A regulator's setting screw turns while it compresses a spring. Between the two goes a part that takes the screw's thrust and spreads it over the spring's end. Heights are from that end, with the screw just touching.

- Quantity: 1,000 a year.
- Spring, below: 15 mm inside, 23 mm outside, up to 740 N.
- Bonnet: smooth 25 mm bore, in which the part slides down 6.75 mm.
- Screw, stainless steel: flat 6 mm tip with a 0.3 mm bevel, its face at 1.5 mm; a 14 mm collar begins at 4 mm.
- The screw can back out 1 mm from here and must stay located.
- The contact is greased and should add little to the knob's torque, which may be 3 N·m at most.
- Outside air at -40 to +74 °C; the process gas is sealed off.

The screw's tip bears at a mean radius of about 1.8 mm and the spring at 9.5 mm, so the button stands still on the spring and only the tip slides. With grease at a friction of 0.1 that costs 740 × 0.1 × 1.8 = 130 N·mm.

I turn the button from C360 brass, which does not gall against a stainless tip. The pressure there is low: 740 N / 22.9 mm² = 32 MPa.

The tip sits in a 6.5 mm dimple that also holds the grease. It is 1.5 mm deep, so the tip is still 0.5 mm inside when the screw is backed out by 1 mm. The 14.5 mm boss that centres the spring lies right below, which leaves 4 mm of brass under the tip.

The flange is 24.7 mm across, covering the whole spring end with 0.15 mm of play all round. At 3 mm thick it stays 1 mm below the screw's collar.

The part in CadQuery (millimetres):

```python
"""Spring button."""

import cadquery as cq

EDGE = 0.3
GUIDE_D = 14.5
GUIDE_H = 2.5
BUTTON_D, BUTTON_H, DIMPLE_D, DIMPLE_H = 24.7, 3, 6.5, 1.5  # the dimple holds grease

guide = (
    cq.Workplane("XY")
    .circle(GUIDE_D / 2)
    .extrude(-GUIDE_H)
    .faces("<Z")
    .chamfer(EDGE)
)

button = (
    cq.Workplane("XY")
    .circle(BUTTON_D / 2)
    .extrude(BUTTON_H)
    .faces(">Z")
    .chamfer(EDGE)
)

dimple = (
    cq.Workplane("XY", origin=(0, 0, BUTTON_H - DIMPLE_H))
    .circle(DIMPLE_D / 2)
    .extrude(DIMPLE_H)
)

result = button.union(guide).cut(dimple)
```
